Five removable shelves in a plasma chamber must be earthed at the rear the moment they are pushed in. One conductor collects them and leads the 13.56 MHz current to the chamber's back wall.

Heights are from the chamber's middle; floor and roof are at -250 and +250. Each shelf carries a 6 mm pin that enters a bought spring socket with an M10 x 1 thread 12 mm long. The sockets belong at -229.5, -117.5, -5.5, 106.5 and 218.5, all on one upright line. Two metal pillars, 20 mm in diameter, stand 30 mm off the back wall on the same line at -140 and +140, each with an M6 screw through it. The shelves' rear edges are 58 mm from the wall.

A clumsy push on one shelf puts 100 N on its socket. Vacuum, oxygen plasma, live parts nearby. Quantity: 60 a year.

A straight bar across the two pillars does the job. It is 12 mm thick, so each socket has its whole thread in metal, and 25 mm wide, which leaves 7.5 mm beside each M10 hole. Its front face then stands 42 mm off the wall, 16 mm short of the shelves.

The worst push is on the lowest socket, 89.5 mm beyond its pillar. It strains the bar most at the next M10 hole, where 82 mm of that lever still acts: 100 x 82 / 360 mm³ gives about 23 MPa, far below the strength of 6061-T6.

At 13.56 MHz the current runs in a skin of about 0.03 mm, so surface matters more than section, and aluminium is good enough. It also suits the plasma, and stays bare for contact.

The bar is milled from flat stock and its sockets' holes are tapped right through, which traps no gas. Ends are rounded to 10 mm and the face edges chamfered by 1 mm, because sharp edges invite arcs. It is 478 mm long, ending 15 mm beyond the outer sockets.

CAD program (FreeCAD, mm):

```python
"""Return bar."""

import FreeCAD as App
import Part
from FreeCAD import Vector

LEVELS, PITCH = 8, 56
SHELF_LIP = 16
TRAY_RIM = 6
SHELF_ZS = [(k - LEVELS / 2) * PITCH + (SHELF_LIP - TRAY_RIM) / 2 for k in range(LEVELS + 1)]  # top faces
MOUNT_Z = 140
BUS_W = 25
BUS_T = 12
PIN_DROP = 10.5
BUS_CHAMFER = 1
SOCKET_D = 10
RETURN_BAR = (SHELF_ZS[::2], (-MOUNT_Z, MOUNT_Z))
CLEARANCE = {3: 3.4, 4: 4.5, 5: 5.5, 6: 6.6, 8: 9}  # ISO 273, medium


def bores(d, zs):
    return [Part.makeCylinder(d / 2, BUS_T, Vector(0, 0, z), Vector(0, 1, 0)) for z in zs]


def bus_bar(shelves, screws):
    length = shelves[-1] - shelves[0] + 30
    middle = -PIN_DROP + (shelves[0] + shelves[-1]) / 2
    bar = Part.makeBox(BUS_W, BUS_T, length, Vector(-BUS_W / 2, 0, middle - length / 2))
    bar = bar.makeFillet(10, [e for e in bar.Edges if e.BoundBox.YLength > BUS_T / 2])
    bar = bar.makeChamfer(BUS_CHAMFER, [e for e in bar.Edges if e.BoundBox.YLength < BUS_T / 2])  # against arcing
    holes = bores(SOCKET_D, [z - PIN_DROP for z in shelves])
    holes += bores(CLEARANCE[6], screws)
    return bar.cut(holes)


result = bus_bar(*RETURN_BAR)
Part.show(result)
```
